The front end of a chair's seat rail needs a fixed mount on the leg, from which the rail can be unscrewed when the seat is replaced. The leg is an upright 18 mm steel tube. The rail is a level tube, 16 mm outside, tapped M12 × 1 to a depth of 11 mm, and its end face stands 39 mm behind the leg's centreline. For removal the rail can move back only 10.5 mm. The joint carries about 600 N of shear and an estimated 30 Nm of bending. A leather sleeve slides over the joint. 6,000 mounts are needed a year, for indoor use.

The 10.5 mm of travel sets the thread length. At 9 mm, the thread clears the rail with 1.5 mm to spare.

The stud is turned from 16 mm S355 bar, the rail's own diameter, so the sleeve meets no step. Its flat shoulder seats against the rail's end. A relief 1.5 mm wide and 10.6 mm in diameter behind the thread lets the rail come right up to that shoulder. This is the weakest section: if it carried all 30 Nm alone, it would see 30,000 / 116.9 mm³ = 257 MPa, below the yield of 355. A 0.5 mm chamfer starts the thread.

The other end is notched at 9 mm radius to fit round the leg for welding. The notch is 4 mm deep and leaves blunt ears that don't burn away.

The part in CadQuery (millimetres):

```python
"""Rail stud. Along x, with its shoulder at the origin and its thread to +x; the other end is notched for the front leg."""

import cadquery as cq

TUBE_D = 18
TUBE_R = TUBE_D / 2
RAIL_D = 16
NOTCH_DEPTH = 4
LEAD_IN = 0.5
STUD_L = 30  # from the leg to the joint, which lies under the leather
STUD_THREAD_D = 12
STUD_THREAD_L = 9
RELIEF_D, RELIEF_W = 10.6, 1.5

body, thread_r = -STUD_L - NOTCH_DEPTH, STUD_THREAD_D / 2
stud = (
    cq.Workplane("XY")
    .polyline([
        (body, 0), (STUD_THREAD_L, 0), (STUD_THREAD_L, thread_r - LEAD_IN), (STUD_THREAD_L - LEAD_IN, thread_r), (RELIEF_W, thread_r),
        (RELIEF_W, RELIEF_D / 2), (0, RELIEF_D / 2), (0, RAIL_D / 2), (body, RAIL_D / 2),
    ])
    .close()
    .revolve(360, (0, 0, 0), (1, 0, 0))
)
notch = cq.Workplane("XY").center(-STUD_L - TUBE_R, 0).circle(TUBE_R).extrude(RAIL_D, both=True)

result = stud.cut(notch)
```
